Needed: the closed end of an air-driven finger actuator, worn above the fingernail on a therapy glove. 100,000 a year.

Datum: middle of the last coupler, x toward the fingertip, z = 0 lying 0.9 mm above the cloth. The air axis is at z = 13.

1. The coupler has a 10.9 mm band at x = 0 and a 9.8 mm shank on both sides. Its front barb is 10.6 mm at x = 5 and tapers to 8.6 mm at x = 7. Nothing can hold it from the front.
2. A bellows neck, 10.6 mm outside once fitted, comes from behind to x = -0.9 and must be squeezed to seal. The first fold starts at x = -4.45.
3. The link behind ends in an upright plate, x = -2 to 0, 13 mm wide, rounded 6.5 mm about the air axis and bored 10.3 mm for the coupler and the neck. A tongue 13 × 1.8 mm leads to it along the cloth. The plate enters from below.
4. Vacuum pulls the coupler backward with 10.5 N; pressure pushes the piece forward with 17.5 N.
5. The piece is glued to the cloth, which turns down from x = 8.2 at a radius of 10.5 mm and ends at x = 17. The front must not snag.

Vacuum tries to draw the coupler out backward, and this piece must hold it. So the bore changes along its length: 10.3 mm at the rear, where it squeezes the neck by 0.3 mm, then a blind 9 mm from x = 1.4 to 7.3. That is 0.8 mm tight on the shank and 1.6 mm on the barb. Soft TPU stretches over both, and injection moulding forms the blind bore with one pin from behind.

The slot for the plate is open below, with 0.1 mm of play at its sides and front but none behind. Tension therefore seats the plate against a rear wall 2 mm thick.

The ribbed part is 10 mm long, and a dome carries on for 5.5 mm to x = 11.5, short of the cloth's end. Its front is round from side to side and over the top, and it is 1.2 mm thick at the inner corner of the bore. With a flat foot its square lower rim could snag, as at x = 11.5 the cloth has already turned 0.5 mm away (10.5 − √(10.5² − 3.3²)). So the underside of the dome follows the turn of the cloth, and is glued to it right up to the rim. A pocket from below cores out the thick foot of the dome.

The model, in CadQuery:

```python
"""Tip arch."""

import math
import cadquery as cq

ARCH_L = 8
ARCH_W = 19
STRIP_T = 1.8
AXIS = 13  # air axis above the middle of the tongue
GROOVE_R, GROOVE_DEEP, GROOVE_PITCH = 0.9, 0.5, 2.2
SIDE_GROOVES, CROWN_GROOVES = 5, 5
ARCH_EDGE = 0.8
TIP_ARCH_L, DOME_L = 10, 5.5  # the ribbed part of the tip arch, and its shut end
END_DROP = 1.5  # the round of the arch is centred so far below the air axis
EYE_T, EYE_W, EYE_PLAY = 2, 13, 0.1
POCKET_L, POCKET_W, POCKET_TOP, DOME_POCKET_X = 5, 10, 5.7, 5  # the foot of the dome is cored out from below
SEAT_D, BLIND_D, SEAT_LEAD_IN = 10.3, 9, 0.5  # the bore of an arch, and its blind end that grips the last barb
DRAFT = 1
FOLD_GAP = 0.3
POINT_X = 7
BAND_L = 1.4
TURN_X, TURN_R = 8.2, 10.5  # where the cloth turns down over the fingertip, and the radius of its upper face
SLOPE = math.tan(math.radians(DRAFT))


def arch_outline(width, centre=AXIS, x=0):
    return (
        cq.Workplane("YZ", origin=(x, 0, 0))
        .moveTo(-width / 2, -STRIP_T / 2)
        .lineTo(width / 2, -STRIP_T / 2)
        .lineTo(width / 2, centre)
        .threePointArc((0, centre + width / 2), (-width / 2, centre))
        .close()
    )


def seat():
    """The bore of an arch, with a lead-in at each open face."""
    start = -ARCH_L / 2 - FOLD_GAP
    throat, mouth = ARCH_L / 2 - 2 * SEAT_LEAD_IN, SEAT_D / 2 + SEAT_LEAD_IN
    return (
        cq.Workplane("XY", origin=(0, 0, AXIS))
        .polyline([
            (start, 0),
            (start, mouth),
            (-ARCH_L / 2 - FOLD_GAP / 2, mouth),
            (-throat, SEAT_D / 2),
            (BAND_L / 2, SEAT_D / 2),
            (BAND_L, BLIND_D / 2),
            (POINT_X + FOLD_GAP, BLIND_D / 2),
            (POINT_X + FOLD_GAP, 0),
        ])
        .close()
        .revolve(360, (0, 0, 0), (1, 0, 0))
    )


def eye(play=0.0):
    """The end of a link, about the arch that it stands in: a tongue under that arch's rear wall, and a plate. With play, the slot for it."""
    tongue = (
        cq.Workplane("XY")
        .box(ARCH_L / 2 + play, EYE_W + 2 * play, STRIP_T + play, centered=(False, True, False))
        .translate((-ARCH_L / 2, 0, -STRIP_T / 2))
    )
    return arch_outline(EYE_W + 2 * play, x=play).extrude(-EYE_T - play).union(tongue)


def pocket(x, low=-STRIP_T):
    depth = POCKET_TOP - low
    return (
        cq.Workplane("XY", origin=(x, 0, POCKET_TOP))
        .rect(POCKET_L, POCKET_W)
        .workplane(offset=-depth)
        .rect(POCKET_L + 2 * depth * SLOPE, POCKET_W + 2 * depth * SLOPE)
        .loft()
    )


def arch(length=ARCH_L, drop=0.0):
    """A ribbed arch; its faces are drafted from the parting along its crown."""
    out, step = ARCH_W / 2 + GROOVE_R - GROOVE_DEEP, GROOVE_PITCH / (ARCH_W / 2)
    spots = [(out, AXIS - k * GROOVE_PITCH) for k in range(SIDE_GROOVES)]
    spots += [(out * math.cos(k * step), AXIS + out * math.sin(k * step)) for k in range(1, CROWN_GROOVES + 1)]
    drafted = (
        cq.Workplane("XY")
        .polyline([
            ((length - ARCH_L) / 2 + side * (length / 2 - abs(y) * SLOPE), side * y)
            for side in (1, -1)
            for y in (-ARCH_W, 0, ARCH_W)
        ])
        .close()
        .extrude(2 * AXIS, both=True)
    )
    grooves = (
        cq.Workplane("YZ")
        .pushPoints([(side * y, z - drop) for y, z in spots for side in (-1, 1)])
        .circle(GROOVE_R)
        .extrude(ARCH_L, both=True)
    )
    return (
        arch_outline(ARCH_W, AXIS - drop)
        .extrude(ARCH_L, both=True)
        .intersect(drafted)
        .edges("not |X")
        .filter(lambda edge: edge.Center().z > 0 and abs(edge.Center().y) > 1)
        .fillet(ARCH_EDGE)
        .cut(grooves)
    )


def cloth():
    """The room under the cloth's upper face: flat, then turning down over the fingertip."""
    return (
        cq.Workplane("XZ")
        .moveTo(TURN_X - 2 * TURN_R, -STRIP_T / 2 - TURN_R)
        .lineTo(TURN_X - 2 * TURN_R, -STRIP_T / 2)
        .lineTo(TURN_X, -STRIP_T / 2)
        .tangentArcPoint((TURN_R, -TURN_R), relative=True)
        .close()
        .extrude(ARCH_W, both=True)
    )


radius = ARCH_W / 2 - ARCH_EDGE
centre = AXIS - END_DROP
dome = (
    cq.Workplane("YZ")
    .moveTo(0, -1.5 * STRIP_T)  # too deep, until the cloth is cut away
    .lineTo(radius, -1.5 * STRIP_T)
    .lineTo(radius, centre)
    .threePointArc(
        (radius * math.cos(math.pi / 4), centre + radius * math.sin(math.pi / 4)),
        (0, centre + radius),
    )
    .close()
    .revolve(180, (0, 0, 0), (0, -1, 0))
)
tip = (
    dome.translate((TIP_ARCH_L - ARCH_L / 2 + DOME_L - radius, 0, 0))
    .cut(cloth())  # the dome's underside follows the cloth, so that its rim can't snag
    .union(arch(TIP_ARCH_L, END_DROP))
    .cut(eye(EYE_PLAY))
    .cut(seat())
    .cut(pocket(DOME_POCKET_X))
)

result = tip
```
